- Turned by hand, 6.5 turns in all, to shift an end stop inside a 50 mm gripper body. 200 a year.
- Datum: the body's shoulder. A 47.4 mm spigot, 2 mm long, carries the ring.
- In front, the head's rear face is at 9.5 mm. A 48 mm recess in it goes on to 12.0 mm.
- The end stop is a disc with an M46 × 1 outside thread, 3.5 mm thick. It cannot turn, and travels between 2.0 and 12.0 mm.
- The disc may push forward with 550 N.
- The ring stays captive when the head is on, and must turn freely. It should not stand out beyond body and head.

This ring is a nut held between two faces. It is turned and threaded from 6061-T6 hollow bar and anodised. The thrust spreads over a 46 mm thread, so aluminium is strong enough.

Between shoulder and head the ring is 9.2 mm long in a 9.5 mm gap, which leaves 0.15 mm at each end to turn freely. A 47.5 mm seat runs on the spigot.

At full stroke the disc lies between 8.5 and 12.0 mm, mostly inside the head. A ring that ended at the head's face would hold it by less than 1 mm of thread. So a thin collar, 47.7 mm outside, carries the thread on into the recess and holds nearly the whole disc. Only 0.85 mm of wall is left outside the thread there, but the recess surrounds it.

The outside is a plain 50 mm cylinder, flush with its neighbours.

The part in build123d (millimetres):

```python
"""Stroke ring.

z = 0 is the ring's rear face, 0.15 mm in front of the body's shoulder when the play is shared equally; z runs toward the head.
BODY_L and HEAD_Z are measured from the body's rear face.
"""

from build123d import *

OUTER_D = 50
LEAD_IN = 0.3
BODY_L = 37.5
SPIGOT_D = 47.5
SPIGOT_H = 2
HEAD_Z = 47
RECESS_D, RECESS_H = 48, 2.5  # takes the ring's collar and the stop
RING_PLAY = 0.15  # at each end; the end stop's forward push takes it up toward the head
RING_H = HEAD_Z - BODY_L - 2 * RING_PLAY
RING_THREAD = 46
COLLAR_D = RECESS_D - 0.3  # carries the thread on into the head
RING_L = RING_H + RECESS_H


def half_section(points):
    """A section to revolve, from (diameter, z) points."""
    with BuildSketch(Plane.XZ) as section:
        Polygon(*[(d / 2, z) for d, z in points], align=None)
    return section.sketch


C = LEAD_IN
RING_COLLAR = [(COLLAR_D - C, RING_L), (COLLAR_D, RING_L - C), (COLLAR_D, RING_H), (OUTER_D, RING_H)]
RING_SEAT = [(SPIGOT_D + 2 * C, 0), (SPIGOT_D, C), (SPIGOT_D, SPIGOT_H), (RING_THREAD, SPIGOT_H)]

with BuildPart() as ring:
    revolve(half_section(RING_COLLAR + [(OUTER_D, 0)] + RING_SEAT + [(RING_THREAD, RING_L)]), Axis.Z)

result = ring.part
```
